This plate is one side of a robot's leg: a foot when it walks, half of a rim when it rolls. 20 a year.

Datum: the twist axis at the middle of its servo; x outward, y up.
- Tread: radius 142.5 about (-72.5, -94.5), from 50° down to -115.5°. Beyond that the toe would hit another leg.
- Root bracket: M2 threads at (8, 7) and (-8, -9); 3 mm pegs, 1.2 long, at (0, 8) and (0, -18).
- Three spacers tie it to a second plate. Their middles are (49, -61), (46.5, -136) and (-3, -199), at slants of 8, -5 and -25°. Each has threads 8 mm either side along the slant, and two 3 mm pegs, 1.2 long, 3 mm either side and 3 mm above that line.

Worst load: 7.75 N sideways on the toe. Eight plates ride on each robot, so mass counts heavily. Hard indoor floors.

Mass against side strength decides the sheet. In 3 mm cast acrylic the plate weighs 44 g; 5 mm would add 30 g to each of eight.

The toe is 127 mm from the last spacer's screw, where about 24 mm of width is left beside the holes. 7.75 x 127 / (24 x 3² / 6) = 27 MPa, against about 70 for the material. It bends visibly, which a sample must prove acceptable.

The inner edge has a radius of 107 mm, which leaves about 32 mm of width halfway. A round lobe of about 22 mm radius closes the root, and the toe's corners are rounded to R4.5.

The laser cuts the outline. The 2.4 mm screw holes and the peg holes are drilled from the inner face. Peg holes are 3.2 wide, flat and 1.5 deep, so half the sheet remains. Annealing at 80 °C prevents crazing. Two spare holes sit at the tip.

The part in FreeCAD (millimetres):

```python
"""Arc plate. One solid sheet; its inner face is on top."""

import math

import FreeCAD as App
import Part
from FreeCAD import Vector

PEG_D = 3
PEG_PLAY = 0.2
GRID = 8  # servos, brackets and plates share one grid of holes
FLANGE_EDGE = 2.5
CHANNEL_BASE = 3
SPACER_PEGS = (-3, 3)
SPACER_PEG_Z = 2.5
ROOT_X = 1
ROOT_PEGS = (-8, 18)
PLATE_T, PLATE_HOLE = 3, 2.4
PEG_HOLE_L = 1.5
RIM_AT, RIM_R = Vector(-72.5, -94.5), 142.5
HOLLOW_AT, HOLLOW_R = Vector(-74.5, -104), 107
LOBE_ANGLE, RIM_END, HOLLOW_END, TIP_R = 50, -115.5, -106.5, 4.5
SPACERS = [((49, -61), 8), ((46.5, -136), -5), ((-3, -199), -25)]  # middle and slant of each pair of screws
ROOT_SCREWS = [(GRID, GRID - ROOT_X), (-GRID, -GRID - ROOT_X)]
TIP_HOLES = [(-89.5, -227), (-87, -214.5)]


def polar(centre, radius, angle):
    a = math.radians(angle)
    return Vector(*centre) + Vector(radius * math.cos(a), radius * math.sin(a))


def port(x, y, angle):
    return App.Placement(Vector(x, y, 0), App.Rotation(Vector(0, 0, 1), angle))


SCREW_HOLES = [*[Vector(*at) for at in ROOT_SCREWS + TIP_HOLES],
               *[polar(at, end * GRID, slant) for at, slant in SPACERS for end in (1, -1)]]
PEG_HOLES = [*[Vector(0, -x) for x in ROOT_PEGS],
             *[port(*at, slant).multVec(Vector(x, CHANNEL_BASE + FLANGE_EDGE - SPACER_PEG_Z, 0))
               for at, slant in SPACERS for x in SPACER_PEGS]]


def lobe():
    """Centre and radius of the round root, which touches both arcs."""
    way = polar((0, 0), 1, LOBE_ANGLE)
    span = polar(RIM_AT, RIM_R, LOBE_ANGLE) - HOLLOW_AT
    radius = (span.Length ** 2 - HOLLOW_R ** 2) / (2 * (HOLLOW_R + span.dot(way)))
    return polar(RIM_AT, RIM_R - radius, LOBE_ANGLE), radius


def plate_outline():
    centre, radius = lobe()
    on_rim = polar(RIM_AT, RIM_R, LOBE_ANGLE)
    on_hollow = centre + (HOLLOW_AT - centre).normalize() * radius
    toe, heel = polar(RIM_AT, RIM_R, RIM_END), polar(HOLLOW_AT, HOLLOW_R, HOLLOW_END)
    outline = [
        Part.Arc(on_rim, polar(RIM_AT, RIM_R, 0), toe),
        Part.LineSegment(toe, heel),
        Part.Arc(heel, polar(HOLLOW_AT, HOLLOW_R, 0), on_hollow),
        Part.Arc(on_hollow, polar(centre, radius, LOBE_ANGLE + 90), on_rim),
    ]
    return Part.Face(Part.Wire([curve.toShape() for curve in outline]))


def plate_blank():
    """The sheet as it is cut."""
    blank = plate_outline().extrude(Vector(0, 0, PLATE_T))
    upright = [e for e in blank.Edges if abs(e.CenterOfMass.z - PLATE_T / 2) < 0.01]
    tip = sorted(upright, key=lambda e: e.CenterOfMass.y)[:2]
    return blank.makeFillet(TIP_R, tip)


holes = [Part.makeCylinder(PLATE_HOLE / 2, PLATE_T + 2, at - Vector(0, 0, 1)) for at in SCREW_HOLES]
holes += [Part.makeCylinder((PEG_D + PEG_PLAY) / 2, PEG_HOLE_L, at + Vector(0, 0, PLATE_T - PEG_HOLE_L))
          for at in PEG_HOLES]
plate = plate_blank().cut(holes)

result = plate
Part.show(result)
```
